- Joins a robot's column to its shoulder reducer and motor. Datum: column top face and shoulder axis; angles from the rear.
- Column: 137 mm outside, bore 116 H8, 25 deep; eight M5 threads on 126 mm from 0°; 5 mm pin, 5 proud, at radius 63, 22.5°.
- Reducer, from above: 110 mm across, output face at z +27, 37 above its seat. Twelve M4 screws on 102 mm pass up through it.
- Motor, from below: face 14 under the reducer's seat, pilot 50, four M5 on 70 mm, O-ring 54 × 1.5. Grease lies above.
- The arm's stop lug sweeps at radius 62.5, z 13.5 to 21.5. It must meet 13 mm heads at 153.2° and 206.8°.
- A 5 mm gauge pin passes upward at radius 62.5, 120°.
- Loads: 178 N m torque, 210 N m tilt. A 66 J runaway may spoil this piece, not the column.
- 1,500 a year.

Everything that matters here is round and coaxial, so the piece is turned from 6061-T6. The 110 mm reducer seat and the 50 mm motor pilot are bored in one chucking, which keeps the motor shaft true to the reducer.

The output height puts the seat at z −10 and the motor face at −24. A 115.94 mm spigot centres the ring in the column.

The flange is 12.5 mm thick. An M8 head on it reaches z 20.5 and overlaps the lug by 7 mm. The M8 threads lie in this ring, so a crash damages a replaceable piece.

The motor's M5 threads are blind: their drill points stop 1.4 mm short of the grease. An O-ring groove 1.15 mm deep surrounds the pilot. The reducer's screw heads sink 3 mm into the underside, the ring's own screws 5.5 mm into the top. A notch open to the rim lets the gauge pin in from the side.

The model, in CadQuery:

```python
"""Shoulder ring."""

import math
import cadquery as cq

SHOULDER_RANGE = 133
STOP_R, STOP_OVERRUN = 62.5, 2
STOP_HEAD_D = 13
STOP_BOOT = (13, 26)
STOP_THREAD = 8
ZERO_PIN_D = 5
SHOULDER_ZERO = 120
PITCH = {5: 0.8}
CLEARANCE = {4: 4.5, 5: 5.5}
RUNNING = 0.06
LEAD_IN = 0.5
DRILL_POINT = 140
ORING_CORD, ORING_GROOVE_W, ORING_GROOVE_H = 1.5, 2.1, 1.15
MOTOR_PILOT, MOTOR_CIRCLE, MOTOR_SCREW, MOTOR_SCREWS = 50, 70, 5, 4
REDUCER_D, REDUCER_CIRCLE = 110, 102
REDUCER_DECK = 14  # the wall to its motor
RING_SCREWS = 12
MOTOR_SEAL = 54
COLUMN_D = 138
COLUMN_BORE = 116
RING_H, RING_POCKET, RING_CIRCLE, RING_COUNTERBORE = 12.5, 22.5, 126, 5.5
RING_DOWEL = (5, 12)
RING_DOWEL_ANGLE = 22.5
REDUCER_COUNTERBORE = 3
RING_SEAT = RING_H - RING_POCKET
RING_UNDER = RING_SEAT - REDUCER_DECK


def polar(r, angle):
    return (r * math.cos(math.radians(angle)), r * math.sin(math.radians(angle)))


def stop_places(reach, facing):
    """Two stop screws that the buffer meets just past the joint's range."""
    angle = 180 - reach - STOP_OVERRUN - math.degrees(math.asin((STOP_HEAD_D + STOP_BOOT[1]) / 2 / STOP_R))
    return [polar(STOP_R, facing + side * angle) for side in (-1, 1)]


def blind_hole(d, depth, drill_d, drill_depth):
    """A blind hole up from z = 0, with the drill that goes ahead of its tap or reamer."""
    tip = drill_depth + drill_d / 2 / math.tan(math.radians(DRILL_POINT / 2))
    return (
        cq.Workplane("XZ")
        .polyline([
            (0, 0),
            (d / 2, 0),
            (d / 2, depth),
            (drill_d / 2, depth),
            (drill_d / 2, drill_depth),
            (0, tip),
        ])
        .close()
        .revolve(360, (0, 0), (0, 1))
    )


column_r = COLUMN_D / 2
spigot_r = (COLUMN_BORE - RUNNING) / 2
seat_r = REDUCER_D / 2
pilot_r = MOTOR_PILOT / 2
groove_inner = (MOTOR_SEAL + ORING_CORD - ORING_GROOVE_W) / 2
groove_outer = (MOTOR_SEAL + ORING_CORD + ORING_GROOVE_W) / 2

# flange, spigot, both seats and the seal groove
ring = (
    cq.Workplane("XZ")
    .polyline([
        (pilot_r + LEAD_IN, RING_UNDER),
        (pilot_r, RING_UNDER + LEAD_IN),
        (pilot_r, RING_SEAT),
        (seat_r, RING_SEAT),
        (seat_r, RING_H - LEAD_IN),
        (seat_r + LEAD_IN, RING_H),
        (column_r - LEAD_IN, RING_H),
        (column_r, RING_H - LEAD_IN),
        (column_r, LEAD_IN),
        (column_r - LEAD_IN, 0),
        (spigot_r, 0),
        (spigot_r, RING_UNDER + LEAD_IN),
        (spigot_r - LEAD_IN, RING_UNDER),
        (groove_outer, RING_UNDER),
        (groove_outer, RING_UNDER + ORING_GROOVE_H),
        (groove_inner, RING_UNDER + ORING_GROOVE_H),
        (groove_inner, RING_UNDER),
    ])
    .close()
    .revolve(360, (0, 0), (0, 1))
)

# The gauge pin is laid into it from the side and pushed up into the arm.
notch_reach = column_r - (STOP_R - LEAD_IN)
zero_notch = (
    cq.Workplane("XY")
    .center(column_r, 0)
    .slot2D(2 * notch_reach + ZERO_PIN_D, ZERO_PIN_D)
    .extrude(RING_H)
    .rotate((0, 0, 0), (0, 0, 1), SHOULDER_ZERO)
)
ring = ring.cut(zero_notch)

top = cq.Workplane("XY", origin=(0, 0, RING_H))
under = cq.Workplane(cq.Plane((0, 0, RING_UNDER), (1, 0, 0), (0, 0, -1)))

# ring screw holes
ring = (
    ring.copyWorkplane(top)
    .polarArray(RING_CIRCLE / 2, 0, 360, 8)
    .cboreHole(CLEARANCE[5], 9, RING_COUNTERBORE, depth=RING_H)
)

# stop threads
ring = ring.copyWorkplane(top).pushPoints(stop_places(SHOULDER_RANGE, 180)).hole(STOP_THREAD, RING_H)

# reducer screw holes
ring = (
    ring.copyWorkplane(under)
    .polarArray(REDUCER_CIRCLE / 2, 0, 360, RING_SCREWS)
    .cboreHole(CLEARANCE[4], 8, REDUCER_COUNTERBORE, depth=REDUCER_DECK)
)

# dowel hole
dowel_x, dowel_y = polar(RING_CIRCLE / 2, RING_DOWEL_ANGLE)
dowel_hole = blind_hole(RING_DOWEL[0] + 0.2, 6, RING_DOWEL[0], 6 + 1)
ring = ring.cut(dowel_hole.translate((dowel_x, dowel_y, 0)))

# motor threads, blind: the grease lies above them
motor_thread = blind_hole(MOTOR_SCREW, 10.2, MOTOR_SCREW - PITCH[5], 10.2 + 2 * PITCH[5])
for k in range(MOTOR_SCREWS):
    x, y = polar(MOTOR_CIRCLE / 2, 45 + 360 * k / MOTOR_SCREWS)
    ring = ring.cut(motor_thread.translate((x, y, RING_UNDER)))

result = ring
```
